Our strapping tool's air motor drives a bronze worm wheel through this part. The wheel has 22 teeth of module 1.5, right hand, cut for a single-start worm of 18 mm pitch diameter. Positions are along the worm's axis, in mm, from the point over the wheel's axis, positive toward the motor.

Bearings: needle, 8 × 12 × 8, from −16.7; needle, 22 × 28 × 10, from 25.5; thrust, 15 × 28 × 9, from 36. None of the needle bearings has an inner ring. The housing's bore is 22.5, and the worm must go in from the motor's end with the needle bearings already there; the thrust bearing follows it. The motor's shaft is a hexagon 8 across flats, reaching from 45 back to 34.5.

At stall the motor gives 7.6 N m and the wheel pushes the worm toward the motor with 4.4 kN. The wheel must not drive it backward. Grease-filled; 1,200 a year.

A single start on 18 mm gives a lead angle of 4.8°, which locks once friction passes about 0.08. The flanks are polished so that they wear the bronze slowly, yet a greased pair should stay above that figure. The margin is small and needs testing.

The worm has to pass through the larger needle bearing, so its thread is 21 mm across and the collar behind it 22. The collar is the race for that bearing, and its end face takes the 4.4 kN into the thrust bearing on a 15 mm seat. The far end is an 8 mm journal.

Needles run on the steel itself, so I use 16MnCr5: turned, thread-cut, case-hardened to 60 HRC, with the seats ground. Between thread and collar the shaft drops to 14 mm, so the thread tool runs out freely. A broached hexagon socket, 8.1 across flats and 11 deep, takes the motor's shaft without a separate coupling.

The part in CadQuery (millimetres):

```python
"""Worm."""

from math import asin, cos, degrees, pi, radians, tan
import cadquery as cq

MODULE = 1.5
WORM_D = 18
WORM_FLOOR = -8.5
WORM_THREAD = (-7.5, 11)
COLLAR_D = 22
COLLAR_U = 25.5
THRUST_U = 36
DRIVE_HEX = 8
NOSE_U = 45
HELIX = degrees(asin(MODULE / WORM_D))
LEAD = pi * MODULE / cos(radians(HELIX))


def lathe(profile):
    """A round body from its (radius, z) outline."""
    return cq.Workplane("XZ").polyline(profile).close().revolve(360, (0, 0, 0), (0, 1, 0))


def solid(outside):
    return lathe([(0, outside[0][1]), *outside, (0, outside[-1][1])])


def groove(d, start, end):
    return cq.Workplane("XY", origin=(0, 0, start)).circle(COLLAR_D).circle(d / 2).extrude(end - start)


WORM_TIP, WORM_ROOT, WORM_END = WORM_D / 2 + MODULE, WORM_D / 2 - 1.25 * MODULE, NOSE_U - 0.5
WORM_GAP = LEAD / 2 - 2.5 * MODULE * tan(radians(20))  # width of the groove's floor
WORM_BLANK = [(3.5, WORM_FLOOR - 8.5), (4, WORM_FLOOR - 8), (4, WORM_FLOOR + 0.2), (7, WORM_FLOOR + 0.2), (7, WORM_THREAD[0]), (WORM_TIP, WORM_THREAD[0]),
              (WORM_TIP, COLLAR_U), (COLLAR_D / 2, COLLAR_U + 0.8), (COLLAR_D / 2, THRUST_U),
              (7.505, THRUST_U), (7.505, WORM_END - 0.5), (7, WORM_END)]  # seats for HK0808, HK2210 and 51102
WORM_NECK, CENTRE_HOLE = (14, WORM_THREAD[1], COLLAR_U), 2
HOLE_DEPTH, SOCKET, SOCKET_DEPTH = 14, DRIVE_HEX + 0.1, 11

flare = (WORM_TIP + 0.3 - WORM_ROOT) * tan(radians(20))
turn = (
    cq.Workplane("XZ")
    .polyline([(WORM_ROOT, -WORM_GAP / 2), (WORM_TIP + 0.3, -WORM_GAP / 2 - flare), (WORM_TIP + 0.3, WORM_GAP / 2 + flare), (WORM_ROOT, WORM_GAP / 2)])
    .close()
    .sweep(cq.Wire.makeHelix(LEAD, LEAD, WORM_D / 2), isFrenet=True)
)

worm = solid(WORM_BLANK).cut(groove(*WORM_NECK))
for k in range(-3, 3):
    worm = worm.cut(turn.translate((0, 0, k * LEAD)))

# drilled hole with its conical end
r, bottom = DRIVE_HEX / 2, WORM_END - HOLE_DEPTH
worm = worm.cut(lathe([(0, WORM_END + 2), (r, WORM_END + 2), (r, bottom), (0, bottom - 0.6 * r)]))

# centre hole
low = WORM_BLANK[0][1]
worm = worm.cut(lathe([(0, low), (CENTRE_HOLE * tan(radians(30)), low), (0, low + CENTRE_HOLE)]))

socket = cq.Workplane("XY", origin=(0, 0, WORM_END)).polygon(6, SOCKET / cos(radians(30))).extrude(-SOCKET_DEPTH)
worm = worm.cut(socket)

result = worm
```
